Upper half of the see-through nose that carries a toy car's front wheels and is rolled by a spindle from behind. Origin: middle of the front axle; x forward, z up from the joint face.
- Axle: 2.5 mm steel along y, turning freely. Wheel hubs begin at y = ±39.3, tyres (55 mm across) at ±43. It should be borne as close to the hubs as possible.
- Spindle: 6 mm round behind x = -1.9; ahead of that a flat paddle 8 mm wide to x = 9.5, its top on z = 0, 3.6 mm thick, with a 2.6 mm hole at x = 6.5 and a half-round groove across its top at x = 0, 3.1 mm wide, that clears the axle.
- Lower half: 2.7 mm holes at (6.2, ±24.6) for 2.3 x 8 mm screws from below, 1.9 mm sockets at (13.5, ±15), and a 2.6 mm socket under the paddle's hole.
- The car's body ends at x = -6.8.
- Roll torque 0.15 N m, 0.22 at worst; 90 N across a tyre; drops of 0.85 m.
- Should look like a car's front.
- 200,000 a year.

It must be clear and survive drops, so it is moulded in the transparent grade of ABS, 1.4 mm thick. The joint runs through the axle, which leaves every bearing seat an open half-round that needs no slide.

Hollow cones carry the axle's seat out to y = ±39, 0.3 mm short of the hubs. That keeps the axle's overhang short under a push on the tyre. The seat is 2.65 mm across, for free running.

Torque comes in through the paddle. Two angled ribs steady the axle, and their ends bear on the paddle's top face. A 2.5 mm peg goes down through the paddle's hole into the lower half, so the spindle can't pull out.

Screw bosses 4.8 mm across have pilots of 1.95 mm, 8 mm deep, and two short dowels line up the halves. The rear edge stops at x = -5.6, 1.2 mm from the body. A bonnet panel, scoop, fog lamps and bumper ribs stand slightly proud of the skin. They draw with the mould. For that the bumper ribs, which begin at z = 3, end at x = 20.4: at x = 20.8 the two outer ones would overhang the front face by 0.24 mm and catch in the cavity.

The model, in build123d:

```python
"""Pod top."""

import math
from functools import cache
from build123d import *

CLEAR_WALL = 1.4
RIB = 1.2
DRAFT = 1.0
SLIGHT = 0.7
CLEAR_CORNER_R = CLEAR_WALL / 2
PILOT_D = 1.95
BOSS_D = 4.8
TIGHT = 0.05
LEAD_IN = 0.3
WHEELBASE = 80
AXLE_D = 2.5
AXLE_PLAY = 0.15
SPINDLE_D = 6
PADDLE_W = 8
PADDLE_H = 3.6
POD_PEG_X = 86.5
POD_PEG_D = 2.6
DOWEL_D = 2
POD_X = 74.4
POD_ROWS = [(-7, 33, 15, 16.3, 8), (0, 33.2, 13.6, 15.6, 7.5), (7, 32, 10.2, 13.2, 6), (14, 29.8, 6, 9.4, 3.4), (19, 27.6, 4, 6.4, 2), (24, 25, 3.2, 4.2, 1.4)]
BUMPER_RIBS, FOG_LAMP_AT, PLATE_HALF = (-11.4, -4.4, 4.4, 11.4), (16.6, 22), 9.5
POD_TIP_X, POD_CONE_Y, POD_SCREWS, POD_DOWELS = 22.2, 39, [(6.2, -24.6), (6.2, 24.6)], [(13.5, -15), (13.5, 15)]
SIDE = Plane.XZ  # sketched as (x, z); its levels count toward -y
FRONT = Plane.YZ  # sketched as (y, z); its levels count toward +x
CUT = Mode.SUBTRACT


def tan(degrees):
    return math.tan(math.radians(degrees))


def rect(u0, u1, v0, v1):
    return [(u0, v0), (u1, v0), (u1, v1), (u0, v1)]


def both_sides(half):
    """A plan that is symmetric about v = 0, from its corners on the plus side."""
    return [*half, *((p[0], -p[1], *p[2:]) for p in reversed(half) if p[1])]


def outline(corners, r=0.0, inset=0.0, on=Plane.XY, level=0.0):
    """Sketch through corners (u, v) or (u, v, radius), moved in by inset."""
    spots = [Vector(p[0], p[1]) for p in corners]
    hand = math.copysign(1, sum(a.cross(b).Z for a, b in zip(spots, spots[1:] + spots[:1])))
    ends = []
    for k, spot in enumerate(spots):
        into, out = (spot - spots[k - 1]).normalized(), (spots[(k + 1) % len(spots)] - spot).normalized()
        convex = math.copysign(1, into.cross(out).Z * hand)
        half = math.acos(into.dot(out)) / 2
        inward = (out - into).normalized()
        tip = spot + inward * (convex * inset / math.cos(half))
        radius = corners[k][2] if len(corners[k]) > 2 else r
        if radius:
            radius = max(radius - convex * inset, 0.3)
            ends.append([tip - into * radius * math.tan(half), tip + inward * radius * (1 / math.cos(half) - 1), tip + out * radius * math.tan(half)])
        else:
            ends.append([tip])
    edges = []
    for here, there in zip(ends, ends[1:] + ends[:1]):
        edges += [Edge.make_three_point_arc(*here)] if len(here) > 1 else []
        edges.append(Edge.make_line(here[-1], there[0]))
    return Face(Wire(edges)).transform_shape(on.offset(level).reverse_transform)


def tapered(foot, top):
    """A straight loft between two like outlines, whose flat sides are true planes."""
    sides = [Face(Wire.make_polygon([a @ 0, a @ 1, b @ 1, b @ 0])) if a.geom_type == GeomType.LINE else Shell.make_loft([Wire([a]), Wire([b])], ruled=True).face() for a, b in zip(foot.edges(), top.edges())]
    return Solid(Shell([foot, top, *sides])).fix()


def slab(corners, start, end, r=0.0, draft=DRAFT, inset=0.0, on=Plane.XY, mode=Mode.ADD):
    """Extrudes an outline from one level to another; it narrows on the way by the draft."""
    foot = outline(corners, r, inset, on, start)
    if draft:
        add(tapered(foot, outline(corners, r, inset + abs(end - start) * tan(draft), on, end)), mode=mode)
    else:
        extrude(foot, abs(end - start), dir=on.z_dir * math.copysign(1, end - start), mode=mode)


def pins(places, d, start, end, draft=DRAFT, on=Plane.XY, mode=Mode.ADD):
    """Round bosses or holes from one level to another, d across at the start and narrowing by the draft."""
    way, length = on.z_dir * math.copysign(1, end - start), abs(end - start)
    with Locations(*(Plane(on.from_local_coords((u, v, start)), x_dir=on.x_dir, z_dir=way) for u, v in places)):
        if draft:
            Cone(d / 2, d / 2 - length * tan(draft), length, align=(Align.CENTER, Align.CENTER, Align.MIN), mode=mode)
        else:
            Cylinder(d / 2, length, align=(Align.CENTER, Align.CENTER, Align.MIN), mode=mode)


def bores(places, d, start, end, on=Plane.XY):
    """Cored holes that narrow from a chamfered mouth."""
    pins(places, d, start, end, SLIGHT, on, CUT)
    pins(places, d + 2 * LEAD_IN, start, start + math.copysign(LEAD_IN + 0.1, end - start), 45, on, CUT)


def sharp_edges(part, inside=True):
    """The edges at which two faces meet in a sharp inside corner, or in an outside one."""
    beside = {}
    for face in part.faces():
        for edge in face.edges():
            beside.setdefault(edge, []).append((edge, face))
    found = ShapeList()
    for (edge, a), (_, b) in (pair for pair in beside.values() if len(pair) == 2):
        n, m = a.normal_at(edge @ 0.5), b.normal_at(edge @ 0.5)
        if n.get_angle(m) > 30 and (n.cross(m).dot(edge % 0.5) < 0) == inside:
            found.append(edge)
    return found


def blend(body, r, where=lambda at: True, longer=0.0, inside=True):
    """Rounds the sharp inside corners of a body, or the outside ones of a room that is to be cut from it; they are picked by their middles and lengths."""
    fillet(ShapeList(edge for edge in sharp_edges(body.part, inside) if where(edge @ 0.5) and edge.length > longer).sort_by(SortBy.LENGTH, reverse=True), r)


def arch(x, foot, half, shoulder, crown, r):
    """Section of a body across x: drafted sides, round shoulders and a crowned top."""
    side = half - (shoulder - foot) * tan(DRAFT)
    base, corner, apex = Vector(x, half, foot), Vector(x, side, shoulder), Vector(x, 0, 2 * crown - shoulder)
    low, high = corner + (base - corner).normalized() * r, corner + (apex - corner).normalized() * r
    apex.Z = 2 * crown - high.Z
    high = corner + (apex - corner).normalized() * r
    far = lambda p: Vector(p.X, -p.Y, p.Z)
    return Face(Wire([Edge.make_line(base, low), Edge.make_bezier(low, corner, high), Edge.make_bezier(high, apex, far(high)), Edge.make_bezier(far(high), far(corner), far(low)),
                      Edge.make_line(far(low), far(base)), Edge.make_line(far(base), base)]))


def thinner(rows, k, column, inset, sink=0.0):
    """How far a size of row k moves, so that the wall is inset thick square to the slope."""
    a, b = rows[max(k - 1, 0)], rows[min(k + 1, len(rows) - 1)]
    slope = abs((b[column] - a[column]) / (b[0] - a[0]))
    return inset * math.hypot(1, slope) - sink * slope


def arches(rows, foot, inset):
    """Sections of a body, or of the room that lies inset under its skin."""
    return [arch(x, foot, half - thinner(rows, k, 1, inset), shoulder - thinner(rows, k, 2, inset), crown - thinner(rows, k, 3, inset), max(r - 0.7 * inset, 0.6))
            for k, (x, half, shoulder, crown, r) in enumerate(rows)]


POD_REAR = POD_X - WHEELBASE
POD_PLAN = both_sides([(POD_REAR, 40), (8, 40), (POD_TIP_X - 5, 27.5, 3), (POD_TIP_X + 1.2, 0, 75)])
POD_PEG = (POD_PEG_X - WHEELBASE, 0)
POD_CONE = (11, 30, 6.6)  # across at its foot, y of the foot, across at its tip


@cache
def pod_form(inset):
    with BuildPart() as form:
        loft(arches(POD_ROWS, -inset, inset))
        slab(POD_PLAN, -inset - 0.5, 20, inset=inset, mode=Mode.INTERSECT)
    return form.part


def pod_seats():
    """Hollows of the axle cones, and the seats of the front axle and the spindle."""
    foot, y, tip = POD_CONE
    with BuildPart() as seats:
        for side in (-1, 1):
            pins([(0, 0)], foot - 2.6, side * (y - 1), side * (POD_CONE_Y - 2), math.degrees(math.atan2((foot - tip) / 2, POD_CONE_Y - y)), SIDE)
        pins([(0, 0)], AXLE_D + AXLE_PLAY, -POD_CONE_Y - 1, POD_CONE_Y + 1, 0, SIDE)
        pins([(0, 0)], SPINDLE_D + TIGHT, POD_REAR - 1, POD_REAR + 2.2, 0, FRONT)
    return seats.part


def pod_half(posts):
    """Skin, bonnet panel and scoop, grille bar, fog lamps, bumper and axle cones, with the posts and ribs of one half."""
    foot, y, tip = POD_CONE
    with BuildPart() as layer:
        loft(arches(POD_ROWS, -1, -0.8))
    with BuildPart() as trim:
        slab(both_sides([(POD_REAR + 1, 14.4), (11.4, 12.4, 9)]), 5, 20)
        slab([(-2.6, -10.4), (7.6, -9, 7), (7.6, 9, 7), (-2.6, 10.4)], 5, 20, draft=-DRAFT, mode=CUT)
        slab([(13.8, -11.4, 0.7), (15.2, 0, 60), (13.8, 11.4, 0.7), (15.6, 11.4, 0.7), (17, 0, 60), (15.6, -11.4, 0.7)], 4, 14, draft=SLIGHT)
        for side in (-1, 1):
            at = (FOG_LAMP_AT[0], side * FOG_LAMP_AT[1], 3)
            extrude(Face(Wire.make_ellipse(3.6, 1.2, Plane(at, x_dir=(-tan(13), side, 0), z_dir=(0, 0, 1)))), 7, dir=(0, 0, 1))
        for at in BUMPER_RIBS:
            slab(rect(18.2, 20.4, at - 0.7, at + 0.7), 3, 9, r=0.5, draft=SLIGHT)  # the outer ones too end behind the front face, so that they draw
        add(layer.part, mode=Mode.INTERSECT)
    with BuildPart() as panel:
        loft(arches(POD_ROWS, -1, -0.4))
        slab(both_sides([(POD_REAR + 0.6, 15.4), (17.6, 14, 4)]), 4.5, 20, mode=Mode.INTERSECT)
    with BuildPart() as plate:
        slab(POD_PLAN, 0, 2.6, inset=-0.6)
        slab(rect(18, 30, -PLATE_HALF, PLATE_HALF), 0, 3, mode=Mode.INTERSECT)
    with BuildPart() as lip:
        slab(POD_PLAN, 0, 1.2, inset=-0.3)
        slab(rect(15, 30, -26, 26), 0, 3, mode=Mode.INTERSECT)
    with BuildPart() as room:
        add(pod_form(CLEAR_WALL))
        add(posts, mode=CUT)
        blend(room, CLEAR_CORNER_R, lambda at: at.Z > 0.1, inside=False)
    with BuildPart() as half:
        for side in (-1, 1):
            pins([(0, 0)], foot, side * y, side * POD_CONE_Y, math.degrees(math.atan2((foot - tip) / 2, POD_CONE_Y - y)), SIDE)
        split(bisect_by=Plane.XY)
        add(pod_form(0))
        blend(half, CLEAR_CORNER_R)
        for relief in (panel, trim, lip, plate):
            add(relief.part)
        add(room.part, mode=CUT)
        add(pod_seats(), mode=CUT)
    return half.part


def pod_ribs(gap):
    """Two angled ribs guide the axle, and their ends bear on top of the spindle's paddle; two posts carry the dowels."""
    for side in (-1, 1):
        slab([(x, side * y) for x, y in ((POD_REAR + 0.5, 13), (2.3, 13), (2.3, gap), (2.3 + RIB, gap), (2.3 + RIB, 13 + RIB), (POD_REAR + 0.5, 13 + RIB))], 0, 18, draft=-SLIGHT)
    pins(POD_DOWELS, 4, 0, 12, draft=-SLIGHT)


with BuildPart() as posts:
    pod_ribs(PADDLE_W / 2 - RIB)
    pins(POD_SCREWS, BOSS_D, 0, 16, draft=-SLIGHT)
    pins([POD_PEG], 4, 0, 16, draft=-SLIGHT)
with BuildPart() as top:
    add(pod_half(posts.part))
    pins([POD_PEG], POD_PEG_D - 0.1, 0, -PADDLE_H - 2.5, draft=SLIGHT)
    pins(POD_DOWELS, DOWEL_D - 0.2, 0, -2, draft=SLIGHT)
    bores(POD_SCREWS, PILOT_D, 0, 8)

result = top.part
```
